- Marks the zero of a robot joint: a pointed feeler on the next link drops into it, and the joint is at zero where the feeler sinks deepest.
- It screws into a blind M8 thread, 13 deep, in a flat. That flat is the datum. At its tightest it is the floor of a Ø16 recess, 5 deep, cut across the top of a wall 14 mm thick.
- Its top must stand 17 mm above the datum; the feeler rests 2 mm higher.
- Feeler: Ø3, with a 90° point blunted to Ø0.6, pressed lightly by a hand-held probe.
- No other load. Damp, dust and weld spatter.
- A fitter tightens it once, with little room round it.
- 2,700 needed a year.

The mark must show a clear lowest point. A shallow cone does that: 8 mm across with a 140° angle, so its flanks slope by 20°. A joint that is 0.1 mm off lifts the feeler by 0.1 × tan 20° = 0.036 mm, which a probe can read. Being wider than the feeler's point, it also catches a joint that starts a few millimetres off.

I turn it from stainless 303 bar, since rust in the cone would shift the reading. The M8 stud is 10.5 mm long, so it doesn't touch the bottom of its hole, and a relief under the head lets the shoulder seat on the flat. The head is 14 mm across: it clears the Ø16 recess by 1 mm all round and is just as wide as the 14 mm wall. A 4 mm cross hole at mid height takes a tommy bar from the side, where a spanner would need more room. The bar passes 1.5 mm above the recess's rim.

CAD program (FreeCAD, mm):

```python
"""Notch pin."""

import math
import FreeCAD as App
import Part
from FreeCAD import Vector

X = Vector(1, 0, 0)
Z = Vector(0, 0, 1)
ORIGIN = Vector(0, 0, 0)
NOTCH_D = 8
NOTCH_PIN_H = 17


def turned(profile):
    """Revolves (radius, height) about Z."""
    points = [Vector(r, 0, z) for r, z in profile]
    return Part.Face(Part.makePolygon([*points, points[0]])).revolve(ORIGIN, Z, 360)


def notch(at):
    r, depth, point_angle = NOTCH_D / 2, 0.2, 140
    tip = -depth - r / math.tan(math.radians(point_angle / 2))
    return turned([(0, 0), (r, 0), (r, -depth), (0, tip)]).translated(at)


GAUGE_STUD_L = 10.5
GAUGE_STUD = [(3, -GAUGE_STUD_L), (4, 1 - GAUGE_STUD_L), (4, -2.5), (3, -2.5), (3, 0)]
NOTCH_PIN_PROFILE = [(0, -GAUGE_STUD_L), *GAUGE_STUD, (7, 0), (7, NOTCH_PIN_H - 1), (6, NOTCH_PIN_H), (0, NOTCH_PIN_H)]

tommy_hole = Part.makeCylinder(4 / 2, 16, Vector(-8, 0, NOTCH_PIN_H / 2), X)

result = turned(NOTCH_PIN_PROFILE).cut(notch(Vector(0, 0, NOTCH_PIN_H))).cut(tommy_hole)
Part.show(result)
```
